A stator's twelve coils end at the rear, where their 24 wire tails go into a ring-shaped circuit board. This part insulates the end turns and holds tails and board in place. From the stack's rear face: teeth 10 mm wide every 30°, slots from radius 42.5 to 53 mm with mouths 3.4 mm wide, slot liners 0.25 mm thick that stand 2.5 mm out of the stack, Ø3 holes behind the teeth at radius 55.6. The coils, of Ø0.85 wire, reach 11.3 mm. The tails stand at 55 mm along each tooth, 6.5 mm apart, and end at 15.4 mm; the board lies at 13 mm, is 1.6 thick, and has three Ø2.3 holes at radius 55.5, at 8.6°, 98.6° and 248.6° clockwise from a tooth, seen from the board. Room: Ø81.5 to Ø118, 19 mm high. It runs at 125 °C in cast epoxy; 20,000 a year.

Twenty-four wires must enter twenty-four small holes at once, so the part has to hold each tail upright as well as carry the coils. I mould it in PPS-GF40, which stays stiff at 125 °C.

Saddles 4 mm high with R1.5 edges carry the end turns between 1.5 mm cheeks. The walls are 13 mm high, so the board rests on them above the coils.

Behind each tooth the outer cheek thickens to a post of 3.6 × 11.5 mm. Two grooves 1 mm wide, open towards the coil, take the tails as they are wound.

Three Ø2 pegs rise 4.5 mm, to 17.5 mm. They are 2.1 mm longer than the tails, so the board finds them first; their uneven spacing allows one position only. In the Ø2.3 holes they have room for shrinkage.

Towards the stack, three oval pegs, 2.8 mm across and 2 mm along the radius, centre the ring and let it shrink.

The model, in CadQuery:

```python
"""Rear insulator. Its posts hold the coils' tails upright in grooves; three pegs, longer than the tails, lead the board onto them."""

import math
import cadquery as cq

LEAD_IN = 0.5
SLOTS = 12
TOOTH_W = 10
TIP_AT = 42.5
YOKE_AT = 53
SLOT_MOUTH = 3.4
PEG_AT = 55.6
PEG_L = 3
PEG_W, PEG_T = 2.8, 2  # oval pegs: their width centres and clocks an insulator, and along the radius they leave 0.3 either way for its shrinkage
SADDLE_H, SADDLE_R, CHEEK_T, LINER_PLAY, INSULATOR_D = 4, 1.5, 1.5, 0.1, 116
REAR_CHEEK_H = 13
POST_T, POST_W, TAIL_GROOVE_W = 3.6, 11.5, 1  # on the rear insulator, behind each tooth
TAIL_AT = 55
TAIL_APART = 6.5
BOARD_PEG_TEETH = (0, 90, 240)
BOARD_PEG_AT = (54.9, 8.3)
BOARD_PEG_D = 2
BOARD_PEG_L = 4.5


def lean(height, angle):
    return height * math.tan(math.radians(angle))


def rounded(width, height):
    return cq.Sketch().rect(width, height).vertices().fillet(0.5).reset()


def turned(body, angle):
    return body.rotate((0, 0, 0), (0, 0, 1), angle)


HALF_PITCH = 180 / SLOTS
TEETH = [i * 360 / SLOTS for i in range(SLOTS)]
TAILS = [(TAIL_AT, side * TAIL_APART / 2) for side in (-1, 1)]
INNER_CHEEK, OUTER_CHEEK = TIP_AT - LINER_PLAY - CHEEK_T / 2, YOKE_AT + LINER_PLAY + CHEEK_T / 2


def cheeks():
    walls = cq.Sketch()
    for at in (INNER_CHEEK, OUTER_CHEEK):
        cheek = rounded(CHEEK_T, 2 * lean(at, HALF_PITCH) - SLOT_MOUTH - 0.5)
        walls = walls.parray(at, 0, 360, SLOTS).face(cheek).reset()
    return walls


def insulator_ring(walls, height):
    """A ring on the yoke, with a saddle between two cheeks for each tooth's end turns; z = 0 lies on the stack."""
    saddle = (
        cq.Workplane("YZ", origin=(INNER_CHEEK, 0, 0))
        .center(0, SADDLE_H / 2)
        .rect(TOOTH_W - 2 * LINER_PLAY, SADDLE_H)
        .extrude(OUTER_CHEEK - INNER_CHEEK)
        .edges("|X and >Z")
        .fillet(SADDLE_R)
    )
    insulator = (
        cq.Workplane("XY")
        .transformed(rotate=(0, 0, HALF_PITCH))
        .circle(INSULATOR_D / 2)
        .polygon(SLOTS, 2 * OUTER_CHEEK / math.cos(math.radians(HALF_PITCH)))
        .extrude(CHEEK_T)
    )
    insulator = insulator.union(cq.Workplane("XY").placeSketch(walls).extrude(height, taper=1))
    for tooth in TEETH:
        insulator = insulator.union(turned(saddle, tooth))
    pegs = (
        cq.Workplane("XY")
        .workplane(invert=True)
        .polarArray(PEG_AT, 0, 360, 3)
        .slot2D(PEG_W, PEG_T, 90)
        .extrude(PEG_L, taper=2)
    )
    return insulator.union(pegs)


post_at, r = OUTER_CHEEK + (POST_T - CHEEK_T) / 2, BOARD_PEG_D / 2
peg = (
    cq.Workplane("XZ")
    .polyline([(0, 0), (r, 0), (r - lean(BOARD_PEG_L, 1), BOARD_PEG_L - 1), (r - LEAD_IN, BOARD_PEG_L), (0, BOARD_PEG_L)])
    .close()
    .revolve(360, (0, 0, 0), (0, 1, 0))
)
walls = (
    cheeks()
    .parray(post_at, 0, 360, SLOTS)
    .face(rounded(POST_T, POST_W))
    .reset()
    .push(
        [
            cq.Location((0, 0, 0), (0, 0, 1), -tooth) * cq.Location((post_at, -BOARD_PEG_AT[1] + 1, 0))
            for tooth in BOARD_PEG_TEETH
        ]
    )
    .face(rounded(POST_T, POST_T + 2))
    .reset()
    .clean()
)
grooves = (
    cq.Workplane("XY", origin=(0, 0, SADDLE_H))
    .pushPoints([(x + TAIL_GROOVE_W / 2 - POST_T / 2, y) for x, y in TAILS])
    .slot2D(POST_T, TAIL_GROOVE_W)
    .extrude(REAR_CHEEK_H - SADDLE_H, taper=-0.5)
)

insulator = insulator_ring(walls, REAR_CHEEK_H)
for tooth in TEETH:
    insulator = insulator.cut(turned(grooves, tooth))
for tooth in BOARD_PEG_TEETH:
    insulator = insulator.union(turned(peg.translate((BOARD_PEG_AT[0], -BOARD_PEG_AT[1], REAR_CHEEK_H)), -tooth))

result = insulator
```
